This piece hangs under the side of a robot's deck and carries the outer pivots of two suspension arms. Take the line through both pivots as datum, 70 mm above the floor.

- Pivots: 10 mm shoulder screws at 55 mm each side of the middle, M8 thread 13 long, entering from the inboard face.
- Deck: its flat underside is 177 mm above the datum. Two M4 screws come down through it, 42.5 each side of the middle and 5 mm outboard of the inboard face, and reach 7 mm below it.
- Braces: two 10 mm round bars with M5 threads in their ends butt on the inboard face, 107 above the datum and 59.5 each side.

Each arm pushes in or out with up to 65 N. Stay 40 mm off the floor, and within 14 mm outboard of the inboard face. Ten a year.

The side push of 130 N acts 107 mm below the braces and bends the piece there with 13.9 N m. I choose a 10 mm plate of 6061-T6, cut by laser, 144 wide and 194 high.

A window of 94 x 137 leaves two legs 25 mm wide, centred on the braces. With the 5.5 mm brace holes taken off, the legs have 2 x 19.5 x 10² / 6 = 650 mm³, so the stress is 21 MPa.

Ten millimetres also gives the M8 pivot threads enough length without inserts, and leaves room for M4 threads in the top edge. These are 10 mm deep, in a band 25 mm high above the window.

The top edge is milled, because it sets the pivots' height and squareness to the deck. All threads are made in a jig that lies against it. The bottom edge, 17 mm below the pivots, lies 53 mm off the floor at mid travel, and 43 mm with the arms fully up.

CAD program (build123d, mm):

```python
"""Side hanger: x points up from the line through the pivots, and z runs from the outboard face to the inboard one.

DECK_TOP, PIVOT_Z and STAY_Z (the braces) are heights above the floor.
"""

from collections import namedtuple
from build123d import *

RIGHT = (1, 0, 0)
LEFT = (-1, 0, 0)
UP = (0, 0, 1)
DOWN = (0, 0, -1)
BOTH = (-1, 1)
TRIPOD = 6.35  # 1/4-20 UNC, to ISO 1222; the others are metric
PITCH = {2.5: 0.45, 3: 0.5, 4: 0.7, 5: 0.8, TRIPOD: 1.27, 8: 1.25, 12: 1.5}
CORE = {3: 2.5, 4: 3.3, 5: 4.2, TRIPOD: 5.1, 8: 6.8, 12: 10.5}
CLEAR = {3: 3.4, 4: 4.5, 5: 5.5, TRIPOD: 7, 8: 9}
SUNK_HEAD = 2.24  # ISO 10642: head over thread diameter
LEAD_IN = 0.4
REAM_STOCK = 0.2  # on the diameter
TAP_DEPTH = 12.5  # M4 in the edge of a plate
DECK_TOP = 275
DECK_PLATE = 4
RIB_HEIGHT = 20
DECK_UNDER = DECK_TOP - 2 * DECK_PLATE - RIB_HEIGHT
DECK_SCREW_PITCH = 85
DECK_SCREW_Y = [DECK_SCREW_PITCH * (k - 2.5) for k in range(6)]
PIVOT_Y = 55
PIVOT_Z = 70
PIVOT_THREAD = 8
HANGER_HALF, HANGER_BELOW, HANGER_THICK = 72, 17, 10
STAY_Y = 59.5
STAY_Z = 177


def at(point, z=UP, x=None):
    """A place: its origin, and the ways that its z and x point."""
    return Location(Plane(point, x_dir=x or (UP if abs(Vector(z).normalized().X) > 0.9 else RIGHT), z_dir=z))


def block(x0, x1, y0, y1, z0, z1, mode=Mode.ADD):
    with Locations(((x0 + x1) / 2, (y0 + y1) / 2, (z0 + z1) / 2)):
        Box(abs(x1 - x0), abs(y1 - y0), abs(z1 - z0), mode=mode)


def outline(*corners, plane=Plane.XY, radius=0):
    with BuildSketch(plane) as sketch:
        Polygon(*corners, align=None)
        if radius:
            fillet(sketch.vertices(), radius)
    return sketch.sketch


def rounded(width, height, radius, *centres, plane=Plane.XY):
    with BuildSketch(plane) as sketch:
        with Locations(*(centres or [(0, 0)])):
            RectangleRounded(width, height, radius)
    return sketch.sketch


Holes = namedtuple("Holes", "kind d points along depth blind", defaults=[False])  # kind: drilled, sunk (for a screw of d), tapped or reamed


def pilot(row):
    """Diameter and depth of the drill that opens a row of holes."""
    d = {"drilled": row.d, "sunk": CLEAR.get(row.d), "tapped": CORE.get(row.d), "reamed": round(row.d - REAM_STOCK, 1)}[row.kind]
    return d, row.depth + row.blind * (3 * PITCH[row.d] if row.kind == "tapped" else 1)


def drill(*table):
    """Cuts a table of holes; blind ones end in the point of a 118 degree drill."""
    for row in table:
        d, depth = pilot(row)
        r = (d if row.kind == "sunk" else row.d) / 2
        mouth = {"sunk": SUNK_HEAD * row.d / 2, "reamed": r + LEAD_IN}.get(row.kind)
        section = [(0, 0), *([(mouth, 0), (r, r - mouth)] if mouth else [(r, 0)])]
        if not row.blind:
            section += [(r, -row.depth), (0, -row.depth)]
        else:
            section += [*([(r, -row.depth), (d / 2, -row.depth)] if row.kind == "tapped" else [(r, -depth)]), (d / 2, -depth), (0, -depth - 0.3 * d)]
        cutter = Solid.revolve(outline(*section, plane=Plane.XZ).face(), 360, Axis.Z)
        with Locations(*[at(p, -Vector(row.along)) for p in row.points]):
            add(cutter, mode=Mode.SUBTRACT)


def edge_holes(top, thick, ys, kind="tapped", d=4, depth=TAP_DEPTH):
    """Blind holes in the top edge of an upright plate, whose x points up."""
    return Holes(kind, d, [(top, y, thick / 2) for y in ys], LEFT, depth, True)


SIDE_HANGER_TOP = DECK_UNDER - PIVOT_Z
PIVOT_HOLES = Holes("tapped", PIVOT_THREAD, [(0, s * PIVOT_Y, HANGER_THICK) for s in BOTH], DOWN, HANGER_THICK)
SIDE_HANGER_HOLES = [
    PIVOT_HOLES,
    edge_holes(SIDE_HANGER_TOP, HANGER_THICK, DECK_SCREW_Y[2:4], depth=10),
    Holes("drilled", CLEAR[5], [(STAY_Z - PIVOT_Z, s * STAY_Y, HANGER_THICK) for s in BOTH], DOWN, HANGER_THICK),
]
top = SIDE_HANGER_TOP
holes = SIDE_HANGER_HOLES

with BuildPart() as plate:
    block(-HANGER_BELOW, top, -HANGER_HALF, HANGER_HALF, 0, HANGER_THICK)
    fillet(plate.edges().filter_by(Axis.Z).group_by(Axis.X)[0], 6)
    extrude(rounded(top - 40, 2 * HANGER_HALF - 50, 12, (top / 2 - 5, 0)), HANGER_THICK, mode=Mode.SUBTRACT)  # lightening
    drill(*holes)

result = plate.part
```
